A pinion couples the two jaws of a gripper. This part carries its axle and closes the opening through which it is fitted from below.

- Datum: pinion axis; z up from the body's underside. The jaws run along x.
- Body: recess 82.4 mm long and 7 mm deep, then a 46 mm bore upward. M5 threads at (34, 9) and (−34, −9).
- Jaw heads slide past at y ±16.
- Guide strips lie flat across the underside. Their M5 screws pass into the body at (34, −9) and (−34, 9). At (8, 9) and (−8, −9) they need a thread here, reaching 16.5 mm up.
- Axle: 12 mm, pressed in from below, head 15 × 2.8 mm. Thrust washer, 26 mm, at z 17.
- With a jaw blocked: 3.4 kN along x at z 26; 4.5 kN at 8 bar.
- 200 a year.

The load acts 26 mm up on an overhanging axle, so the axle needs a long, stiff seat. The part is milled from tempered 42CrMo4, with pilot, thrust boss and a 12 mm bore 14 mm long in one set-up.

The jaw heads limit the width to 31 mm. The 45.92 mm pilot is therefore cut flat on both sides. Its remaining arcs face along x, which is where the force pushes. Above it, a 26 mm boss carries the thrust washer.

The base is 82 × 31 × 7 mm and fills the recess flush, because the guide strips cross it. For the same reason, the two fixing screws sink into counterbores and the axle's head into a pocket. Two holes let strip screws through to the body. Two more strip screws bite in threads that run through the full 17 mm, clipping the edge of the boss but staying clear of the axle.

The model, in FreeCAD:

```python
"""Pinion cover."""

import math

import FreeCAD as App
import Part
from FreeCAD import Vector

CLEAR = {3: 3.4, 4: 4.5, 5: 5.5, 6: 6.6, 8: 9, 10: 11}
LEAD_IN = 0.3


def both(size):
    return (-size, size)


def twice(spots):
    """These places and the ones half a turn round."""
    return [*spots, *((-p[0], -p[1], *p[2:]) for p in spots)]


TRACK_Y = 36
DECK_Z = -94
GUIDE_Z = -111
SLOT_W = 16
JAW_X = 112
RACK_Z = DECK_Z + 1
PINION_ROOM_D = 46
AXLE_D = 12
THRUST_D = 26
THRUST_T = 1
CARRIER_PILOT_D = PINION_ROOM_D - 0.08
CARRIER_X, CARRIER_Y, CARRIER_T, CARRIER_PILOT, CARRIER_H = 41, 15.5, 7, 15, RACK_Z - GUIDE_Z - THRUST_T
AXLE_HEAD_D = 15
AXLE_HEAD_T = 3
STRIP_SCREW_Y = 19
STRIP_SCREW_XS = sorted(x for size in (30, 78, 120, 160) for x in both(size))  # each lies clear of the jaw at one end of its stroke
STRIP_YS = [-TRACK_Y + y for y in both(SLOT_W / 2 + STRIP_SCREW_Y)]
STRIP_SCREWS = twice([(JAW_X + x, y) for x in STRIP_SCREW_XS for y in STRIP_YS])
ON_CARRIER = [p for p in STRIP_SCREWS if abs(p[0]) < CARRIER_X and abs(p[1]) < CARRIER_Y]
THROUGH_CARRIER = [p for p in ON_CARRIER if abs(p[0]) > PINION_ROOM_D / 2]
CARRIER_SCREWS = [(x, -y) for x, y in THROUGH_CARRIER]
CARRIER_TAPPED = [p for p in ON_CARRIER if p not in THROUGH_CARRIER]


def raised(height):
    """The carrier's rectangle, extruded up from z = 0."""
    return Part.makeBox(2 * CARRIER_X, 2 * CARRIER_Y, height, Vector(-CARRIER_X, -CARRIER_Y, 0))


def drill(shape, spots, d, depth):
    """Cuts like holes up into the metal from z = 0."""
    for x, y in spots:
        shape = shape.cut(Part.makeCylinder(d / 2, depth, Vector(x, y, 0)))
    return shape


# Pilot and thrust face, with their seams turned to where a tapped hole cuts them away
pilot = Part.makeCylinder(CARRIER_PILOT_D / 2, CARRIER_PILOT)
thrust = Part.makeCylinder(THRUST_D / 2, CARRIER_H)
seam = math.degrees(math.atan2(CARRIER_TAPPED[0][1], CARRIER_TAPPED[0][0]))
turned = pilot.fuse(thrust).removeSplitter()
turned.rotate(Vector(0, 0, 0), Vector(0, 0, 1), seam)

plate = raised(CARRIER_T)
corners = [e for e in plate.Edges if e.BoundBox.ZLength > CARRIER_T / 2]
plate = plate.makeFillet(2, corners)

cover = turned.common(raised(CARRIER_H)).fuse(plate).removeSplitter()

# Counterbored screw holes, clearance holes, threads and the pocket for the axle's head
cover = drill(cover, CARRIER_SCREWS, CLEAR[5], CARRIER_T)
cover = drill(cover, CARRIER_SCREWS, 9.5, 5.2)
cover = drill(cover, THROUGH_CARRIER, CLEAR[5], CARRIER_T)
cover = drill(cover, CARRIER_TAPPED, 5, CARRIER_H)
cover = drill(cover, [(0, 0)], AXLE_HEAD_D + 0.5, AXLE_HEAD_T)

# Reamed axle bore, with a lead-in at the top
cover = drill(cover, [(0, 0)], AXLE_D, CARRIER_H)
cover = cover.cut(Part.makeCone(AXLE_D / 2, AXLE_D / 2 + LEAD_IN, LEAD_IN, Vector(0, 0, CARRIER_H - LEAD_IN)))

result = cover.removeSplitter()
Part.show(result)
```
